- Turning output of a geared robot joint, and front half of its planet carrier. Depths run rearwards from the link's face.
- Link: six M4 at 30°, 90° and so on, three 4 mm dowels at 60°, 180°, 300°, all at radius 12; a 12 mm spigot, 2 mm long; three drive pockets at 0°, 120°, 240°, 32° wide, from radius 7.4 to 14.1, 3 mm deep.
- Output bearing: 30 × 37 × 4, depth 1 to 5. Behind it, stay inside radius 15.4.
- Rotor bearing: 11 outside, depth 4 to 8, fitted from the front. A screw head spins before it, up to depth 2.6.
- Planets: 14.8 across, on 4 mm pins at radius 9.6 (0°, 120°, 240°); planets and washers fill depth 8.6 to 17.3.
- Rear carrier: meets the hub at depth 17.3, with a 27.82 centring bore from 15.8 and three M3 at radius 11.4 (60°, 180°, 300°).
- Peak 15 N m; 7.5 N m tilt, 400 N across or 225 N axial; grease inside.
- 1,500 a year.

At 15 N m each pin carries 15 / (3 × 0.0096) = 521 N. The rear carrier takes half, so the hub's pin holes see 260 N, about 19 MPa. 7075-T6 bears that and holds threads well. The hub is turned and milled from the rear, then from the front.

Three posts stand between the planets, 0.6 mm clear of their tips, with about 1 mm of metal round the M3 threads at the thinnest place. Their ends are turned to 27.8 mm to centre the rear carrier.

The 36.8 mm rim would rub on the bearing's outer ring, so a step 32 mm across and 0.2 mm high meets the inner ring first. The journal is 30.01 mm, for a press fit.

The M4 threads are 6.5 mm deep and their drill holes stop 0.95 mm short of the planets, so grease stays in. The face also has three pockets 3 mm deep; the pin holes end 1 mm below them. Both kinds of hole need a flat-ended drill: a common 118° point, 0.99 mm long at 3.3 mm and 1.14 mm at 3.8 mm, would break through.

The model, in build123d:

```python
"""Output hub. +z points to the link, whose face is at z = 3: a depth in the brief is 3 - z."""

from math import cos, radians, sin, tan
from build123d import *

EDGE = 0.3
BOSS_Z = 2
MILL_CORNER = 1.6
HUB_R, HUB_Z, HUB_RIM_Z = 18.4, 3, 2.2
RECESS_R, RECESS_Z = 6, 0.6
HUB_HOLE_R, HUB_THREAD, HUB_THREAD_DEPTH, HUB_MOUTH = 12, 4, 6.5, 4.4
HUB_THREAD_ANGLES, POST_ANGLES, PLANET_ANGLES = (30, 90, 150, 210, 270, 330), (60, 180, 300), (0, 120, 240)
DOWEL_D, DOWEL_DEPTH, DOWEL_MOUTH, REAM_STOCK, REAM_ROOM = 4, 5, 4.6, 0.2, 0.6
POCKET_IN, POCKET_OUT, POCKET_SPAN, POCKET_DEPTH, POCKET_EDGE = 7.4, 14.1, 32, 3, 0.2
MAIN_BEARING = (30, 37, 4)
FRONT_BEARING = (4, 11, 4)
FIT = 0.005  # radial. Thin rings bear no more: the journal is k5, the rotor bearing's seat H7
JOURNAL_R, ABUT_R, CARRIER_R = MAIN_BEARING[0] / 2 + FIT, 16, 14.9
FRONT_SEAT_R = FRONT_BEARING[1] / 2 + 2 * FIT
MAIN_FRONT_Z = BOSS_Z - MAIN_BEARING[2]
FLOOR_Z = -1
LIP_T = 0.6
LIP_FRONT_R = 4.5
FRONT_BEARING_Z = FLOOR_Z - FRONT_BEARING[2]
CHEEK_Z, POST_Z = FRONT_BEARING_Z - LIP_T, -14.3
POST_IN_R, PLANET_ROOM_R, POST_SCREW_R, POST_THREAD, POST_THREAD_DEPTH = 8.6, 8, 11.4, 3, 6.3
REGISTER_R, REGISTER_Z = 13.9, -12.8  # the rear carrier's rim centres on the posts, H7/g6; the pins clock it
PIN_D = 4
PIN_Z = -1.6
PIN_PRESS = 0.02
MODULE = 0.4
SUN_TEETH = 12
PLANET_TEETH = 36
ORBIT_R = MODULE * (SUN_TEETH + PLANET_TEETH) / 2
PITCH = {2: 0.4, 2.5: 0.45, 3: 0.5, 4: 0.7}  # ISO coarse threads
DOWN = (Align.CENTER, Align.CENTER, Align.MAX)
HUB_BORE = [(RECESS_R, HUB_Z, EDGE), (RECESS_R, RECESS_Z), (FRONT_SEAT_R, RECESS_Z, 0.2), (FRONT_SEAT_R, FRONT_BEARING_Z),
            (LIP_FRONT_R, FRONT_BEARING_Z), (LIP_FRONT_R, POST_Z)]
HUB_REAR = [(REGISTER_R, POST_Z, EDGE), (REGISTER_R, REGISTER_Z + 0.2), (CARRIER_R, REGISTER_Z + 0.2, EDGE), (CARRIER_R, MAIN_FRONT_Z - 1),
            (JOURNAL_R, MAIN_FRONT_Z - 0.3), (JOURNAL_R, BOSS_Z), (ABUT_R, BOSS_Z), (ABUT_R, HUB_RIM_Z), (HUB_R, HUB_RIM_Z)]


def polar(r, angle):
    return (r * cos(radians(angle)), r * sin(radians(angle)))


def circle_of(r, angles, z=0):
    return [(*polar(r, a), z) for a in angles]


def half_section(corners):
    """The face that a turned piece is revolved from."""
    with BuildSketch() as section:
        Polygon(*[c[:2] for c in corners], align=None)
        for r, z, size in (c for c in corners if len(c) == 3):
            corner = section.vertices().sort_by_distance((r, z, 0))[0]
            chamfer(corner, size) if size > 0 else fillet(corner, -size)
    return Plane.XZ * section.sketch


def hub_pocket():
    """A drive pocket in the hub's face: flat inside, round outside, with radial flanks."""
    with BuildSketch() as pocket:
        half = tan(radians(POCKET_SPAN / 2))
        Polygon((POCKET_IN, -POCKET_IN * half), (HUB_R, -HUB_R * half), (HUB_R, HUB_R * half), (POCKET_IN, POCKET_IN * half), align=None)
        with Locations(Rot(Z=180)):
            Circle(POCKET_OUT, mode=Mode.INTERSECT)
        fillet(pocket.vertices(), MILL_CORNER)
    return pocket.sketch


def drilled_depth(d, depth):
    """How deep a blind thread of that depth is drilled."""
    return depth + 1.5 * PITCH[d] + 0.1


def tapped_hole(d, depth):
    """A blind thread and its core hole, along -z."""
    with BuildPart() as hole:
        Cylinder(d / 2, depth, align=DOWN)
        Cylinder((d - PITCH[d]) / 2, drilled_depth(d, depth), align=DOWN)
    return hole.part


def from_rear(r, angles, z):
    return [Location(p, (180, 0, 0)) for p in circle_of(r, angles, z)]


with BuildPart() as hub:
    revolve(half_section([*HUB_BORE, *HUB_REAR, (HUB_R, HUB_Z, EDGE)]), Axis.Z)
    with BuildSketch(Plane.XY.offset(POST_Z)):  # three posts stay between the planets
        Circle(POST_IN_R)
        with Locations(*circle_of(ORBIT_R, PLANET_ANGLES)):
            Circle(PLANET_ROOM_R)
    extrude(amount=CHEEK_Z - POST_Z, mode=Mode.SUBTRACT)
    for a in PLANET_ANGLES:
        extrude(Pos(Z=HUB_Z) * Rot(Z=a) * hub_pocket(), POCKET_DEPTH, dir=(0, 0, -1), mode=Mode.SUBTRACT)
    face = hub.faces().filter_by(Plane.XY).sort_by(Axis.Z)[-1]
    chamfer([e for wire in face.inner_wires() if len(wire.edges()) > 1 for e in wire.edges()], POCKET_EDGE)
    with Locations(*circle_of(HUB_HOLE_R, HUB_THREAD_ANGLES, HUB_Z)):  # M4, to the driven link
        add(tapped_hole(HUB_THREAD, HUB_THREAD_DEPTH), mode=Mode.SUBTRACT)
        CounterSinkHole(HUB_THREAD / 2, HUB_MOUTH / 2, HUB_THREAD_DEPTH, 90)
    with Locations(*circle_of(HUB_HOLE_R, POST_ANGLES, HUB_Z)):  # H7, for ISO 8734 dowels
        CounterSinkHole(DOWEL_D / 2, DOWEL_MOUTH / 2, DOWEL_DEPTH, 90)
        Hole((DOWEL_D - REAM_STOCK) / 2, DOWEL_DEPTH + REAM_ROOM)
    with Locations(*from_rear(ORBIT_R, PLANET_ANGLES, CHEEK_Z)):
        CounterSinkHole((PIN_D - PIN_PRESS) / 2, HUB_MOUTH / 2, PIN_Z - CHEEK_Z, 90)
        Hole((PIN_D - REAM_STOCK) / 2, PIN_Z - CHEEK_Z + REAM_ROOM)
    with Locations(*from_rear(POST_SCREW_R, POST_ANGLES, POST_Z)):
        add(tapped_hole(POST_THREAD, POST_THREAD_DEPTH), mode=Mode.SUBTRACT)

result = hub.part
```
